- Two supports carry a hand-tilted camera at the front of a toy quadcopter's belly. Design one that serves on both sides: 400,000 a year.
- Datum: centre of the tilt axis; x along it, y rearward, z up. Millimetres.
- Camera: barrel of 5.5 radius, ends at x ±7.5. Its end bores run in to x ±5.1 and are 3.25 across, opening to 4.7 for the outer 1.3, where a rubber ring of 3 bore and 1 thickness sits.
- A lug on the camera's +x end reaches x 8.8. When level it fills y -1.9 to 0, z 2.8 to 4.2. Stop it there and after 90° of downward tilt.
- Body: window 21.7 wide and 11.2 high, with corners of 1.6 radius. Seats behind it face rearward at y 7.63, outward from x ±10.9, from 4 below the axis to 3.5 above. Posts behind touch at y 8.8.
- The camera's ribbon passes rearward between the supports.

To make one ABS piece serve both sides, I let the second be the first turned over. Everything that joins them must then match itself after that turn.

The cheek is D-shaped, 5.5 mm in radius and 3.1 mm thick, hollow with 1 mm walls. A 3.05 mm pin enters the camera's bore and squeezes the ring by 17 %, which holds the tilt.

Two ties run inward behind the barrel, one above and one below. Each ends in a half lap, and the laps swap places when the piece is turned, so two cheeks cement into one stiff yoke. The ribbon passes between the ties.

Inside the hollow are two stops: one behind the lug when the camera is level, one under it after 90°. A tab at the rear stands out 0.55 mm past the cheek's side. It rests on the body's seat from behind, and the flat back meets the posts, so a push on the camera does not rely on cement alone.

The part in build123d (millimetres):

```python
"""Camera cheek, as it stands on the +x side. x runs rearward, y up, and z outward from the face toward the barrel, which lies at the brief's x 7.7."""

import math
from build123d import *

WALL = 1.0
DRAFT, LOW_DRAFT = 1.0, 0.6
PLAY = 0.1
CUT = Mode.SUBTRACT
ARM_WALL = 1.1
BARREL_R = 5.5
CHEEK_X, CHEEK_T, CHEEK_BACK, CHEEK_ROUND = 7.7, 3.1, 8.8, 2.0
TRUNNION_D = 3.05
EYE_X = 5.1
TILT_LUG, TIE = (2.8, 4.2, 1.9), (6.3, 4.0, 1.0)  # the lug's radii and thickness; the ties' front, inner face and half lap
YOKE_TAB = (7.65, 3.5, 0.55)  # behind the belly's wall: its front face, half height and reach


def tan(degrees):
    return math.tan(math.radians(degrees))


def outline(corners, z=0.0, inset=0.0):
    """A closed wire through corners (x, y, radius), moved inward by inset."""
    points = [Vector(c[0], c[1], z) for c in corners]
    sense = math.copysign(1, sum(a.cross(b).Z for a, b in zip(points, points[1:] + points[:1])))
    runs = []
    for k, corner in enumerate(corners):
        before, after = (points[k] - points[k - 1]).normalized(), (points[(k + 1) % len(points)] - points[k]).normalized()
        turn = math.atan2(before.cross(after).Z, before.dot(after))
        at = points[k] + Vector(0, 0, sense).cross(before + after).normalized() * (inset / math.cos(turn / 2))
        if len(corner) < 3:
            runs.append([at])
            continue
        radius = max(corner[2] - inset * math.copysign(1, turn * sense), 0.2)
        reach = radius * math.tan(abs(turn) / 2)
        runs.append([at - before * reach, at + (after - before).normalized() * (radius / math.cos(turn / 2) - radius), at + after * reach])
    edges = []
    for run, following in zip(runs, runs[1:] + runs[:1]):
        edges += [Edge.make_three_point_arc(*run)] if len(run) > 1 else []
        edges.append(Edge.make_line(run[-1], following[0]))
    return Wire(edges)


def ruled(*wires):
    return Solid.make_loft(list(wires), ruled=True)


def prism(corners, z0, z1, draft=0.0, inset=0.0):
    """An outline drawn from z0 to z1, narrowing on the way by its draft."""
    return ruled(outline(corners, z0, inset), outline(corners, z1, inset + abs(z1 - z0) * tan(draft)))


def box(x0, x1, y0, y1, radius=None):
    return [(x, y, radius) if radius else (x, y) for x, y in ((x0, y0), (x1, y0), (x1, y1), (x0, y1))]


def spun(profile, about=(0, 0)):
    """A solid of revolution about an upright axis, from (radius, z, corner radius)."""
    return Pos(*about) * Solid.revolve(Plane.XZ * Face(outline(profile)), 360, Axis.Z)


def cheek_outline():
    return [(-BARREL_R, -BARREL_R, BARREL_R - 0.02), (CHEEK_BACK, -BARREL_R), (CHEEK_BACK, BARREL_R), (-BARREL_R, BARREL_R, BARREL_R - 0.02)]


_, outer, thick = TILT_LUG
(front, face, lap), tip, roof = TIE, EYE_X + PLAY - CHEEK_X, CHEEK_T - WALL
with BuildPart() as part:
    add(prism(cheek_outline(), 0, CHEEK_T, DRAFT))
    fillet(part.edges().group_by(Axis.Z)[-1].sort_by(Axis.X)[:-1], CHEEK_ROUND)
    with BuildPart(mode=CUT) as room:
        add(prism(cheek_outline(), 0, roof, DRAFT, WALL))
        fillet(room.edges().group_by(Axis.Z)[-1].sort_by(Axis.X)[:-1], CHEEK_ROUND - WALL)
    # Shoulder, trunnion, the two tilt stops and the tab behind the belly's wall
    add(spun([(0, roof + 0.3), (2.5, roof + 0.3), (2.5, 0), (TRUNNION_D / 2, 0), (TRUNNION_D / 2, tip + 0.3), (TRUNNION_D / 2 - 0.3, tip), (0, tip)]))
    add([prism(box(0, ARM_WALL, 2.0, outer + 0.5), 0.1, roof + 0.2), prism([(-0.8, -thick), (-4.4, -thick), (-3.8, -thick - ARM_WALL), (-0.8, -thick - ARM_WALL)], 0.1, roof + 0.2)])
    seat, height, reach = YOKE_TAB
    add(prism(box(seat, CHEEK_BACK - PLAY, -height, height), CHEEK_T - 0.5, CHEEK_T + reach))
    # Two ties that lap with the other cheek's, so that the pair is one yoke
    middle = (front + CHEEK_BACK) / 2
    for side, (x0, x1) in ((1, (front + PLAY, middle - 0.01)), (-1, (middle + 0.01, CHEEK_BACK - PLAY))):
        add(prism(box(front, CHEEK_BACK - 0.5, side * face, side * (BARREL_R - 0.7)), 0, roof + 0.2))
        add(prism(box(front, CHEEK_BACK, side * face, side * BARREL_R), 0, lap - CHEEK_X, LOW_DRAFT))
        add(prism(box(x0, x1, side * (face + PLAY), side * (BARREL_R - PLAY)), lap - CHEEK_X, 0.02 - lap - CHEEK_X))

result = part.part
```
